Stockists want their own name on the front of our nest box, so it needs a small plate that they can mark, with a clear field of at least 25 x 6 mm. It sits on a flat, painted pine door, 71 mm wide and 12 mm thick. From the plate's centre, the edge of the birds' entrance is 12 mm above, and a latch sweeps past 12.4 mm below. Rain and sun reach it all year, and so do fingers and birds' feet. It carries no load. We need 20,000 a year, at very little cost.

There is 24.4 mm of height between entrance and latch. An oval of 42 x 16.5 mm fits with more than 3 mm to spare on both sides and has no corners to catch.

Galvanised steel DX51D, 0.5 mm thick, stands the weather without paint. A sheet this thin bends easily, so a rim 2.2 mm wide is embossed 0.4 mm high just inside the edge. It stiffens the plate and frames the name. The rim is shallow enough to press without tearing the sheet.

Two 1.3 mm holes, 31.5 mm apart, take 1.2 mm round-headed pins driven into the door. Their 2.4 mm heads leave 29 mm between them for the name. The plate is blanked, embossed, trimmed and pierced in dies, then tumbled to take the burr off the edge.

CAD program (CadQuery, mm):

```python
"""Badge."""

import cadquery as cq

SHEET = 0.5
BADGE_LENGTH = 42
BADGE_HEIGHT = 16.5
BEAD_MARGIN, BEAD_WIDTH, BEAD_RISE = 0.4, 2.2, 0.4
PIN_PITCH, PIN_HOLE = 31.5, 1.3


def badge_bead(lift):
    """The solid ring under the badge's raised rim, with its foot at z = lift."""
    inset = BEAD_MARGIN + BEAD_WIDTH / 2
    x = BADGE_LENGTH / 2 - inset
    oval = cq.Workplane("XY", origin=(0, 0, lift)).ellipse(x, BADGE_HEIGHT / 2 - inset)
    return (
        cq.Workplane("XZ")
        .moveTo(x - BEAD_WIDTH / 2, lift)
        .threePointArc((x, lift + BEAD_RISE), (x + BEAD_WIDTH / 2, lift))
        .close()
        .sweep(oval, isFrenet=True)
    )


badge = (
    cq.Workplane("XY")
    .ellipse(BADGE_LENGTH / 2, BADGE_HEIGHT / 2)
    .rarray(PIN_PITCH, 1, 2, 1)
    .circle(PIN_HOLE / 2)
    .extrude(SHEET)
    .union(badge_bead(SHEET))
    .cut(badge_bead(0))
)

result = badge
```
